A pressure cooker's lid is latched by a rod that catches beside a lug on the pot. Measured from the pot's axis and the top of its rim:

- Pot lug: outer radius 122.5 mm, 1.5 thick, its top level with the rim. Beside it the rim's radius is 118. A 16° ramp on the lug pushes the rod outward while the lid closes.
- Lid skirt: outer radius 125, 1.5 thick, with a 5.8 hole centred 1.4 below the rim.
- Steel lock plate above: 2 thick, top face 21.0 above the rim, with a 4.6 hole at 130.5. The rod is fixed there.
- In between it passes a slot 6 wide, from 124 to 141.
- Plate and rod move 5 outward to unlock, against 2.9 to 4.9 N.
- Unlocked, the rod must clear the lug.
- Steam and hand washing. 100,000 a year.

The latch point lies 22.4 mm below the plate's top face and a little nearer the pot, so the simplest part is an L of round wire. I bend it from 4.5 mm 304, which fits the plate's hole and leaves 0.65 mm all round in the skirt's.

Locked, the tip is at 119 mm: 3.5 mm behind the lug's edge and still 1 mm off the rim. Drawn back 5 mm it is at 124 mm, clear of the lug by 1.5 mm.

The elbow has a centreline radius of 6.5 mm, so its inside is bent to about one wire diameter, which is easy on stainless. That leaves 5 mm of straight rod at the tip. When locked, the bend begins 1 mm inside the skirt's outer face, but it has risen less than 0.1 mm there and still runs free in the hole.

Both ends have a 0.3 mm chamfer, one to ride up the ramp without scraping, the other to enter the plate. The upper end finishes flush with the plate's top face, where it is plug welded.

The part in OpenSCAD (millimetres):

```openscad
/*
Lock rod. It reaches through the skirt, behind a lug of the pot. Its elbow is a wide wire bend.

The origin is on the axis of the plate's hole, 130.5 from the pot's axis, and 1.4 below the top of the rim; x points away from the pot.
RIM_Z, ROD_Z and PLATE_Z are heights above the hob.
*/

$fn = 96;

RIM_Z = 204.5;
RIM_R = 118;
SLIDER_X = 130.5;
ROD_D = 4.5;
ROD_BEND = 6.5;
ROD_CHAMFER = 0.3;
ROD_TIP = RIM_R + 1;
ROD_Z = RIM_Z - 1.4;
PLATE_T = 2;
PLATE_Z = [239, 223.5];
ROD_REACH = SLIDER_X - ROD_TIP;
ROD_RISE = PLATE_Z[1] + PLATE_T - ROD_Z;

eps = 0.01;

// Straight leg along +z, with a chamfered end; it overlaps the elbow by eps.
module leg(length) {
    r = ROD_D / 2;
    rotate_extrude()
        polygon([
            [0, -eps],
            [r, -eps],
            [r, length - ROD_CHAMFER],
            [r - ROD_CHAMFER, length],
            [0, length]
        ]);
}

module elbow() {
    translate([-ROD_BEND, 0, ROD_BEND])
        rotate([90, 90, 0])
            rotate_extrude(angle = 90)
                translate([ROD_BEND, 0])
                    circle(d = ROD_D);
}

module rod() {
    union() {
        translate([-ROD_BEND, 0, 0])
            rotate([0, -90, 0])
                leg(ROD_REACH - ROD_BEND);
        elbow();
        translate([0, 0, ROD_BEND])
            leg(ROD_RISE - ROD_BEND);
    }
}

rod();
```
